This piece joins a 26 kg cryopump to a gate valve and carries the vacuum seal between them. Take the sealing face as datum. The valve side is ANSI 6 inch: 279.4 mm across, with eight 22 mm holes on 241.3 mm, the first 22.5° from the port's centreline. The valve offers a flat face, and the seal is an FKM ring of 202 mm inside diameter and 4 mm cord. From behind comes the pump's shell, rolled from 2 mm 304 sheet to 200 mm outside; it ends 8 mm above the datum, and its 196 mm bore must stay open. The joint to the shell must be leak-tight at high vacuum and bear baking at 70 °C. We need 400 a year.

The shell is 304, so the flange is 304 too, turned from a ring 16 mm thick. The shell drops into a socket of 200.8 mm; the 0.8 mm of play takes rolled sheet that isn't quite round. It lands on a ledge 2 mm thick that stands 1.5 mm inward. The ledge is as thin as the shell, so both edges melt together in the weld without heating the whole ring.

The seal groove is 203 mm inside, 5.5 mm wide and 3 mm deep, which squeezes the 4 mm cord by 25%. It leaves 2 mm of metal towards the opening and 2.1 mm towards the countersunk bolt holes. Welding can pull the face out of flat, so the groove is turned afterwards on the welded vessel, with a circular lay. The bolt holes are countersunk 0.5 mm on both faces.

The part in OpenSCAD (millimetres):

```openscad
// Inlet flange.

$fn = 96;

eps = 0.01;

EDGE = 0.5;
LEAD_IN = 1;
TUBE_GAP = 0.8;  // sockets take unmachined tube and rolled sheet

// ANSI 6 inch
INLET_D = 279.4;
INLET_T = 16;
INLET_PCD = 241.3;
INLET_HOLE = 22;
INLET_HOLES = 8;

INLET_RING = 203;
INLET_GLAND_H = 3;
INLET_GLAND_W = 5.5;
SHELL_D = 200;
WALL = 2;
SHELL_Z = 8;
WELD_LIP = 1.5;

// Half section of the flange: x is the radius, y the height.
module section() {
    bore_r = SHELL_D / 2 - WALL;
    lip_r = bore_r + WELD_LIP;
    socket_r = (SHELL_D + TUBE_GAP) / 2;
    gland_r = INLET_RING / 2;
    outer_r = INLET_D / 2;

    polygon([
        // underside, with the gland
        [lip_r, 0],
        [gland_r, 0],
        [gland_r, INLET_GLAND_H],
        [gland_r + INLET_GLAND_W, INLET_GLAND_H],
        [gland_r + INLET_GLAND_W, 0],
        // chamfered rim
        [outer_r - LEAD_IN, 0],
        [outer_r, LEAD_IN],
        [outer_r, INLET_T - LEAD_IN],
        [outer_r - LEAD_IN, INLET_T],
        // shell socket, bore and weld lip
        [socket_r, INLET_T],
        [socket_r, SHELL_Z],
        [bore_r, SHELL_Z],
        [bore_r, SHELL_Z - WALL],
        [lip_r, SHELL_Z - WALL]
    ]);
}

// Cutter for a through hole with both mouths chamfered.
module bolt_hole(d, height) {
    r = d / 2;
    rotate_extrude()
        polygon([
            [0, -eps],
            [r + EDGE + eps, -eps],
            [r, EDGE],
            [r, height - EDGE],
            [r + EDGE + eps, height + eps],
            [0, height + eps]
        ]);
}

difference() {
    rotate_extrude($fn = 360) section();

    for (k = [0 : INLET_HOLES - 1])
        rotate([0, 0, (180 + 360 * k) / INLET_HOLES])
            translate([INLET_PCD / 2, 0, 0])
                bolt_hole(INLET_HOLE, INLET_T);
}
```
